Please design the sliding lower half of jaw 1 in a self-centring lathe chuck; 1,500 a year. Heights are from the chuck's face, radii from its axis, in mm.

- Body: slot 33 wide, 31 deep, R36 to R125. Ribs 7.5 to 18 deep leave 21 between them; their inner corners keep a 0.17 ridge from grinding. The slot bears one dot.
- Spiral below: pitch 10, groove 5.2 wide, 25.55 to 30.55 deep, ribs between R52 and R92. With the joint's centre at R76, groove middles lie at R62.5, 72.5 and 82.5. The spiral's curvature is centred 1.6 to the left of the axis, seen from the face with the jaw pointing up.
- Top jaw, seated 5 above the face: cross key 19.02 wide, 2.8 high; lengthwise groove 12.73 wide, 4 deep; two M12 screws 53.98 apart, reaching 15 down.

The joint's centre travels from R52 to R109. Work pushes outward with 12 kN, 58 above the face. Chips, grease.

Tipping rules this piece: 12 kN × 86 mm is 1,030 N m, taken by the flank grooves on the ribs. The flange below the grooves is 7 mm thick and sees about 370 MPa at its R1 root at the widest opening. I use 16MnCr5, milled from bar and case-hardened, with guides and joint ground.

It is 95 long and 32.97 wide, so it has 0.03 in the slot. The grooves' edges have 1 mm chamfers, which clear the ridges in the body's corners.

Nine teeth, 5 thick, follow the 10 mm pitch from the groove positions given. Each is a crescent: the outer flank is rounded to R50, tighter than any turn of the spiral, and the inner one hollowed to R95, flatter than any. So they run at every radius.

On top are a 12.7 tongue and a 19.05 cross slot, with reliefs beside the tongue for the wheel. A dot in each groove pairs the jaw with its slot, and reaches the rim, as a warning, when the joint's centre is at R109.

The part in CadQuery (millimetres):

```python
"""Master jaw A. z = 0 lies in the body's face, and x runs outward from the joint's centre, which stands at R76. The teeth move out a third of a pitch from jaw to jaw."""

from math import pi, radians, tan
import cadquery as cq

BODY_D = 250
EDGE = 1
JAW_ANGLES = (0, 120, 240)
SLOT_W = 33
SLOT_DEPTH = 31
RIB_TOP = 7.5
RIB_BOTTOM = 18
FIT = 0.03
DRILL_POINT = 140
MARK_D = 4
MARK_DEPTH = 0.3
MARK_PITCH = 7
PITCH = 10
SPIRAL_R = 55
SPIRAL_START = -120
JAW_AT, SEAT = 76, 5
JAW_OUT = 33  # end of the working travel: two whole teeth of each jaw still bear, and its first dot shows at the rim
SCREW_SPACING = 53.98
KEY_W = 19.02
TONGUE_W = 12.7
TONGUE_H = 2.8
JOINT_DEPTH = 4
JOINT_PLAY, JOINT_RELIEF_W, JOINT_RELIEF = 0.03, 3, 1.2  # grinding reliefs beside the tongue
SCREW_D = 12
SCREW_TAP_DRILL = 10.2
SCREW_TAPPED = 18
SCREW_DRILLED = 23
SCREW_SPOT_D = 16
MASTER_NOSE, MASTER_TAIL, MASTER_ROOT, NECK_W, NECK_FILLET = -48, 47, 25, 19, 1
GUIDE_CHAMFER = 1  # the groove's edges clear what the wheel leaves in the corners between rib and slot wall
TOOTH_T, TOOTH_H, JAW_TEETH, TOOTH_HOLLOW_R, TOOTH_ROUND_R = 5, 5, 9, 95, 50  # finish-milled like the spiral
TOP_L = 98
NOSE_W = 10
NOSE_BEVEL = 30
JAW_W = SLOT_W - FIT
RIB_MIDDLE, JAW_MARK = (RIB_TOP + RIB_BOTTOM) / 2, BODY_D / 2 - JAW_AT - JAW_OUT
SCREW_X = (-SCREW_SPACING / 2, SCREW_SPACING / 2)


def mirrored(half):
    """A whole outline from its half on the +y side."""
    return half + [(x, -y) for x, y in reversed(half)]


def turned(profile):
    """A solid of revolution about Z from (radius, z) corners."""
    return cq.Workplane("XZ").polyline(profile).close().revolve(360, (0, 0), (0, 1))


def drilled(d, depth, point=DRILL_POINT):
    """A blind hole down from z = 0 that ends in the drill's point."""
    return turned([(0, 0), (0, -depth - d / 2 / tan(radians(point / 2))), (d / 2, -depth), (d / 2, 0)])


def jaw_teeth(angle):
    """Middle of each tooth of the master jaw at this angle; it lies off centre by the spiral's lead per radian."""
    groove = SPIRAL_R + PITCH * (angle - SPIRAL_START - 30) / 360 + PITCH / 2 - JAW_AT
    first = MASTER_NOSE + TOOTH_T / 2 + (groove - MASTER_NOSE - TOOTH_T / 2) % PITCH
    return [(first + k * PITCH, PITCH / 2 / pi) for k in range(JAW_TEETH)]


def marks(angle, start):
    """Places along the slot of the dots of the jaw at this angle, from the outermost inward."""
    return [start - k * MARK_PITCH for k in range(JAW_ANGLES.index(angle) + 1)]


def master_outline(side=JAW_W / 2):
    bevel = (side - NOSE_W / 2) * tan(radians(NOSE_BEVEL))
    return mirrored([(MASTER_NOSE, NOSE_W / 2), (MASTER_NOSE + bevel, side), (MASTER_TAIL, side)])


angle = JAW_ANGLES[0]

side, neck, tongue, c = JAW_W / 2, NECK_W / 2, TONGUE_W / 2, GUIDE_CHAMFER
upper, lower = RIB_TOP - FIT / 2, RIB_BOTTOM + FIT / 2
section = mirrored([(-SEAT - TONGUE_H, tongue), (JOINT_RELIEF - SEAT, tongue), (JOINT_RELIEF - SEAT, tongue + JOINT_RELIEF_W),
                    (-SEAT, tongue + JOINT_RELIEF_W), (-SEAT, side - EDGE), (EDGE - SEAT, side), (upper - c, side),
                    (upper, side - c), (upper, neck), (lower, neck), (lower, side - c), (lower + c, side), (MASTER_ROOT, side)])
tooth = (
    cq.Sketch()
    .push([(TOOTH_T / 2 - TOOTH_ROUND_R, 0)])
    .circle(TOOTH_ROUND_R)
    .reset()
    .push([(-TOOTH_T / 2 - TOOTH_HOLLOW_R, 0)])
    .circle(TOOTH_HOLLOW_R, mode="s")
    .reset()
)
teeth = (
    cq.Workplane("XY", origin=(0, 0, -MASTER_ROOT))
    .pushPoints(jaw_teeth(angle))
    .placeSketch(tooth)
    .extrude(-TOOTH_H)
)
hole = (
    drilled(SCREW_TAP_DRILL, SCREW_DRILLED)
    .union(cq.Workplane("XY").circle(SCREW_D / 2).extrude(-SCREW_TAPPED))
    .union(cq.Workplane("XY").circle(SCREW_SPOT_D / 2).extrude(TONGUE_H))
)
mark = drilled(MARK_D, MARK_DEPTH)

jaw = (
    cq.Workplane(cq.Plane(origin=(0, 0, 0), xDir=(0, 0, -1), normal=(1, 0, 0)))
    .polyline(section)
    .close()
    .extrude(TOP_L / 2, both=True)
    .edges("|X")
    .filter(lambda e: abs(abs(e.Center().y) - neck) < FIT)
    .fillet(NECK_FILLET)
    .union(teeth)
    .intersect(cq.Workplane("XY").polyline(master_outline()).close().extrude(SLOT_DEPTH, both=True))
    .cut(
        cq.Workplane("XY", origin=(0, 0, SEAT - JOINT_DEPTH))
        .box(KEY_W + JOINT_PLAY, SLOT_W, JOINT_DEPTH + TONGUE_H, centered=(True, True, False))
    )
)
for x in SCREW_X:
    jaw = jaw.cut(hole.translate((x, 0, SEAT)))
for x in marks(angle, JAW_MARK):
    for s in (1, -1):
        jaw = jaw.cut(mark.rotate((0, 0, 0), (1, 0, 0), -90 * s).translate((x, s * neck, -RIB_MIDDLE)))

result = jaw
```
